This upright pivot carries the whole tail of a 6 m animatronic dinosaur and swings it 20° to each side. It turns in two UCFL205 bearings with 25 mm bore. The lower one hangs from a face that is our datum; the upper one stands on a face 440 mm higher, give or take weld distortion. Each inner ring is 34 mm outside, starts 2 mm beyond its face, ends 36 mm beyond it and is locked by a set screw. The tail's main tube is welded on at 376 mm, with plates above and below it, and the drive's lever at 45 to 57 mm; their bores will suit the pivot. Expect 750 N m of tilting moment, 190 N m of drive torque and about 520 N downward. The yearly quantity is 120.

The tilting moment decides the diameter. The bearings' centres are 472 mm apart, so each takes 750 / 0.472 = 1,590 N. Just under the tail's tube the bending moment is 1,590 × 0.392 = 623 N m. A 40 mm bar sees 99 MPa; a 30 mm bar would reach 235 MPa, the yield of S235. This steel is needed because tube, plates and lever are welded on.

Only the ends are turned, to 24.97 mm over 37 mm, so that the bearings slide on. The ends have 1 mm chamfers to start them.

The lower shoulder lies 2 mm below the datum. It rests on the lower inner ring, which therefore carries the tail's weight. The upper shoulder ends level with the upper face, 2 mm short of its ring. That ring can then be locked wherever the welded frame has put the bearing, without being forced between two shoulders. The whole post is 516 mm long.

CAD program (CadQuery, mm):

```python
"""Tail post."""

import cadquery as cq

TRUSS_TUBE = (40, 2.5)
DECK_Z = 1262
DECK_T = 12
SPINE_Z = 1630
POST_D = 40
JOURNAL = 25
BEARING_LONG = 36
RING_BACK = 2
TAIL_TOP = SPINE_Z + 1.5 * TRUSS_TUBE[0] + DECK_T
SLIP = 0.03


def post_profile(top):
    """It stands on the lower bearing's ring. The upper ring is locked clear of its shoulder, wherever the welded decks put it."""
    shaft, body, low, high = (JOURNAL - SLIP) / 2, POST_D / 2, -RING_BACK, top - DECK_Z
    foot, head = low - BEARING_LONG - 1, high + BEARING_LONG + 1
    return [(0, foot), (shaft - 1, foot), (shaft, foot + 1), (shaft, low), (body, low), (body, high), (shaft, high), (shaft, head - 1), (shaft - 1, head), (0, head)]


profile = post_profile(TAIL_TOP)

result = cq.Workplane("XZ").polyline(profile).close().revolve(360, (0, 0), (0, 1))
```
